This is the foot between a lifting arch and the side rail of an underwater vehicle. Datum: the forward face of the arch's leg, x aft, z up from the rail's middle.

The leg is stainless steel, spans x = 0 to 30 and z = -40 to 40, and is joined to the foot for good. Its end will be cut to suit your thickness. The rail is a stainless bar, 80 mm high and 20 thick, with a flat inner face; it can be drilled and counterbored from outside, and the arch must come off from there. On the rail's inner face a frame ends at x = -72.5 and a bracket begins at x = 60.5.

Each foot carries 2.65 kN of lift and 267 N m that tries to turn it on the rail's face. Seawater. Twelve a year, two per vehicle.

The turning moment decides the shape: the screws must stand as far apart as the room allows. A plate of 120 x 80 mm, centred on the leg's forward face, ends 0.5 mm short of the bracket and matches the rail's height.

Four M10 threads at ±48 and ±22 mm lie 53 mm from the centre. The lift acts 15 mm off their middle and may add 40 N m. So the moment puts 307 / (4 x 0.053) = 1.4 kN on each and the lift 0.66 kN, together at most 2.1 kN. A clamping force of 20 kN with friction of 0.12 holds 2.4 kN, so the joint should not slip.

The plate is 12 mm thick, which gives the threads more than one diameter of grip. It is 316 like the leg, milled from bar, and welded with a fillet on both sides of the leg. The aft threads start 13 mm behind the leg, clear of the weld.

The part in build123d (millimetres):

```python
"""Yoke shoe."""

from collections import namedtuple
from functools import cache
from build123d import *

def cut(tool, places):
    add([(p if isinstance(p, Location) else Pos(*p)) * tool for p in places], mode=Mode.SUBTRACT)


def revolved(points):
    """A solid about z from (r, z) corners; a third number chamfers that corner."""
    spots = [Vector(p[0], 0, p[1]) for p in points]
    outline = []
    for k, p in enumerate(points):
        here, before, after = spots[k], spots[k - 1], spots[(k + 1) % len(points)]
        outline += [here + (n - here).normalized() * p[2] for n in (before, after)] if len(p) > 2 else [here]
    return Solid.revolve(Face(Wire.make_polygon(outline)), 360, Axis.Z)


Hole = namedtuple("Hole", "kind place d depth sink")
HOLE_TABLE = []


def hole(kind, places, d, depth, outline, sink=0):
    HOLE_TABLE.extend(Hole(kind, place, d, depth, sink) for place in places)
    cut(revolved([(0, 1), *outline, (0, outline[-1][1])]), places)


def drill(places, d, depth, kind="drill"):
    hole(kind, places, d, depth, [(d / 2, 1), (d / 2, -depth)])


def tap_through(places, d, depth):
    drill(places, d, depth, "tap through")


def top(points, z=0):
    return [Pos(x, y, z) for x, y in points]


def corners(x, y):
    return [(i * x, j * y) for i in (1, -1) for j in (1, -1)]


RAIL_H = 80
SHOE_L = 120
SHOE_T = 12
SHOE_SCREWS = corners(48, 22)


@cache
def make_yoke_shoe():
    """Welded across a leg of the lift yoke, with fillets on both sides.
    Here x runs along the rail, y points up, and z runs from the leg's end at z = 0 to the rail's face."""
    with BuildPart() as shoe:
        add(plate(SHOE_L, RAIL_H, SHOE_T, 5, [], 0))
        tap_through(top(SHOE_SCREWS, SHOE_T), 10, SHOE_T + 1)
    return shoe.part


def plate(length, width, thickness, corner_r, holes, d):
    """A flat piece on z = 0 with a set of equal holes."""
    with BuildPart(mode=Mode.PRIVATE) as flat:
        with BuildSketch():
            RectangleRounded(length, width, corner_r)
        extrude(amount=thickness)
        if holes:
            drill(top(holes, thickness), d, thickness + 1)
    return flat.part


result = make_yoke_shoe()
```
